- Carries a position reader and a current collector alongside the rail as an overhead transporter travels.
- Datum: rail centre line (x, inward) and top of the rail head (z). The head reaches x = 80 mm.
- Carriage side at x = 50 mm: two tapped M8 holes, 70 mm apart along the rail, at z = 200.
- Reader: 110 mm long, top face at z = 35, two M6 holes at x = 112, 80 mm apart along the rail.
- Collector: 110 mm long, upright mounting face at x = 230, two M6 holes at z = −131, 80 mm apart. It enters its conductor line from below.
- The conductor line and its hangers fill the space out to x = 219 and up to about z = 14; the arm must pass over and round them.
- Load: 1.2 kg of equipment and the brushes' drag.
- Acid mist at bare edges and holes; 20 a year.

The collector sits under a line that hangs in the way, so the arm has to go down the carriage, over the line and down again behind it. Two right-angle folds in one strip do that with no weld.

The level part lies with its underside at z = 35, where the reader hangs directly from it. That leaves about 20 mm over the hangers. The outer leg stands at x = 230, 11 mm clear of them, and runs down to z = −147, 16 mm past the collector's screws.

A 120 mm wide strip covers both 110 mm units, so each sits on its full length. I use 4.76 mm plate with 6 mm inside radii.

The arm is full of holes and edges where paint would fail first, so it is stainless 316, laser cut, folded and passivated. All holes are plain clearance holes, 9 mm for M8 and 6.6 mm for M6.

The part in OpenSCAD (millimetres):

```openscad
/*
Towing arm.

x counts from the rail's centre line. z counts from the underside of the
girders, 190 above the top of the rail head: add 190 for the brief's z.
*/

$fn = 96;

PLATE_5 = 4.76;
CLEAR_6 = 6.6;  // ISO 273 medium
CLEAR_8 = 9;
DECK = 4500;  // underside of the girders above the floor
H_SIZE = 160;
RAIL_HEAD = -190;
RAIL_FOOT = DECK + RAIL_HEAD - H_SIZE;
CONDUCTOR_X = 185;
CONDUCTOR_RISE = 65;
BEND_RADIUS = 6;
CARRIAGE_W = 100;
TOW_DROP = -155;
TOW_WIDTH = 120;
TOW_BOLT_Y = 35;
TOW_BOLT_Z = 10;
CONDUCTOR_Z = RAIL_FOOT + CONDUCTOR_RISE - DECK;
COLLECTOR_DROP = -36;
COLLECTOR_BACK = 45;
TOW_ROOT = (CARRIAGE_W + PLATE_5) / 2;
TOW_LEG = CONDUCTOR_X + COLLECTOR_BACK + PLATE_5 / 2;
TOWING_ARM = [
    [TOW_ROOT, 35],
    [TOW_ROOT, TOW_DROP + PLATE_5 / 2],
    [TOW_LEG, TOW_DROP + PLATE_5 / 2],
    [TOW_LEG, CONDUCTOR_Z + COLLECTOR_DROP - 16]
];
TOW_SCREW_Y = 40;
READER_X = 112;
RIGHT = [0, 90, 0];  // rotations that point a cylinder that way
UP = [0, 0, 0];
SIDES = [-1, 1];

function unit(v) = v / norm(v);
function left(v) = [-v.y, v.x];

// Holes that reach so far to both sides of their points.
module drill(d, points, way = UP, reach = 100) {
    for (point = points)
        translate(point)
            rotate(way)
                cylinder(d = d, h = 2 * reach, center = true);
}

// One face of the folded sheet, from its first end to its last:
// side is 1 for the face left of the middle line, -1 for the right.
function sheet_face(corners, thickness, radius, side) =
    let (
        last = len(corners) - 1,
        ways = [for (i = [0 : last - 1]) unit(corners[i + 1] - corners[i])],
        middle = radius + thickness / 2,
        steps = $fn / 4
    )
    [
        corners[0] + side * thickness / 2 * left(ways[0]),
        for (i = [1 : last - 1])
            let (
                u = ways[i - 1],
                v = ways[i],
                turn = sign(left(u) * v),
                centre = corners[i] + (v - u) * middle,
                r = middle - side * turn * thickness / 2
            )
            for (k = [0 : steps])
                let (a = 90 * k / steps)
                centre + r * (u * sin(a) - v * cos(a)),
        corners[last] + side * thickness / 2 * left(ways[last - 1])
    ];

// Sheet folded at right angles along its middle line.
module folded_section(corners, thickness, radius) {
    right_face = sheet_face(corners, thickness, radius, -1);
    left_face = sheet_face(corners, thickness, radius, 1);
    polygon(concat(
        right_face,
        [for (i = [len(left_face) - 1 : -1 : 0]) left_face[i]]
    ));
}

difference() {
    rotate([90, 0, 0])
        linear_extrude(height = TOW_WIDTH, center = true)
            folded_section(TOWING_ARM, PLATE_5, BEND_RADIUS);
    drill(CLEAR_8, [for (side = SIDES) [CARRIAGE_W / 2, side * TOW_BOLT_Y, TOW_BOLT_Z]], RIGHT);
    drill(CLEAR_6, [for (side = SIDES) [READER_X, side * TOW_SCREW_Y, TOW_DROP]]);
    drill(CLEAR_6, [for (side = SIDES) [TOW_LEG, side * TOW_SCREW_Y, CONDUCTOR_Z + COLLECTOR_DROP]], RIGHT);
}
```
